The slewing drive of a robot has its motor beside the axis. This gear passes the motor's torque to a hollow reducer while cables run up through the middle.

Heights are from the end face of the reducer's input shaft, upward.
- Input shaft: 160 mm outside, six M8 threads in its end on a 141 mm circle.
- Motor pinion: module 2.5, 30 teeth, 20°, from 0 to 30 mm, 175 mm off the axis.
- Ball bearing 6824 (120 × 150 × 16) from 36 to 52 mm; its inner ring is tight on the gear.
- A 100 mm tube stands in the middle and turns at another speed.
- 170 Nm peak, 900 rpm, in grease.
- Chamber: 292 mm across.
- 100 a year.

A 175 mm centre distance with a 30-tooth pinion leaves 110 teeth and a 280 mm tip diameter, 6 mm clear of the chamber all round. Peak tooth force is 170 / 0.1375 = 1.2 kN. The 25 mm face carries that easily and lies wholly within the pinion's 30 mm.

A 4 mm deep recess, 160.06 mm across, centres the gear on the input shaft. Six M8 screws clamp it, with heads sunk 10 mm so that they stay low beside the hub.

Above the teeth a 125 mm shoulder stops the bearing, and a ground 120.015 mm seat grips its inner ring. The 106 mm bore clears the tube by 3 mm and leaves a 7 mm wall under the bearing.

The blank is turned from 16MnCr5, hobbed and case-hardened for wear; the tooth flanks, the seat and the recess are ground afterwards, as hardening can warp a gear this wide by more than the 0.1 mm of backlash in the mesh.

The model, in CadQuery:

```python
"""Centre gear. z = 0 is its lower edge, 4 mm below the end face of the input shaft."""

import math
import cadquery as cq

SLIP = 0.06
SEAT = 0.015
EDGE = 0.5
BACKLASH = 0.05
CLEARANCE = {8: 9}
COUNTERBORE = {8: 14.5}


def polar(r, angle):
    return r * math.cos(math.radians(angle)), r * math.sin(math.radians(angle))


def gap_angle(module, teeth, angle, r):
    """Half of a tooth gap at this radius, in degrees."""
    pitch = module * teeth / 2
    base = pitch * math.cos(math.radians(angle))
    involute = lambda r: math.sqrt(max(r * r / base**2 - 1, 0)) - math.acos(min(base / r, 1))
    return math.degrees(math.pi / (2 * teeth) + BACKLASH / (2 * pitch) - involute(pitch) + involute(r))


def tooth_gaps(module, teeth, z0, z1, angle=20):
    """The involute gaps to cut from a blank; the first tooth points to +x."""
    root, tip = module * (teeth / 2 - 1.25), module * (teeth / 2 + 1.1)
    flank = [(r, gap_angle(module, teeth, angle, r)) for r in (root, (root + tip) / 2, tip)]
    one, other = ([polar(r, 180 / teeth + side * a) for r, a in flank] for side in (-1, 1))
    gap = (
        cq.Workplane("XY", origin=(0, 0, z0))
        .moveTo(*one[0])
        .threePointArc(one[1], one[2])
        .threePointArc(polar(tip, 180 / teeth), other[2])
        .threePointArc(other[1], other[0])
        .close()
        .extrude(z1 - z0)
        .val()
    )
    return cq.Workplane("XY").polarArray(0, 0, 360, teeth).eachpoint(lambda loc: gap.moved(loc))


J1_REDUCER_CORE = 160
B6824_D, B6824_WIDTH = 120, 16  # ball bearing 6824 C3 120x150x16
MODULE, TEETH = 2.5, 110
GEAR_Z0, GEAR_Z1 = 7, 32
J1_INPUT_TOP = 322
CHAMBER_TOP = 358
GUARD_D = 100
CENTRE_GEAR_Z = J1_INPUT_TOP - 4

shoulder = CHAMBER_TOP - CENTRE_GEAR_Z
top = shoulder + B6824_WIDTH - 1
tip = MODULE * (TEETH + 2) / 2
seat = (B6824_D + SEAT) / 2
bore = (GUARD_D + 6) / 2
recess = (J1_REDUCER_CORE + SLIP) / 2

# The half section, anticlockwise, with its square outside edges chamfered
blank = (
    cq.Workplane("XZ")
    .polyline([
        (recess + EDGE, 0),
        (90 - EDGE, 0), (90, EDGE),
        (90, GEAR_Z0),
        (tip - EDGE, GEAR_Z0), (tip, GEAR_Z0 + EDGE),
        (tip, GEAR_Z1 - EDGE), (tip - EDGE, GEAR_Z1),
        (62.5, GEAR_Z1),
        (62.5, shoulder - EDGE), (62.5 - EDGE, shoulder),
        (seat, shoulder),
        (seat, top - EDGE), (seat - EDGE, top),
        (bore + EDGE, top), (bore, top - EDGE),
        (bore, 4 + EDGE), (bore + EDGE, 4),
        (recess, 4),
        (recess, EDGE),
    ])
    .close()
    .revolve(360, (0, 0), (0, 1))
)

result = (
    blank.cut(tooth_gaps(MODULE, TEETH, GEAR_Z0, GEAR_Z1))
    .copyWorkplane(cq.Workplane("XY", origin=(0, 0, GEAR_Z1)))
    .polarArray(141 / 2, 0, 360, 6)
    .cboreHole(CLEARANCE[8], COUNTERBORE[8], 10)
)
```
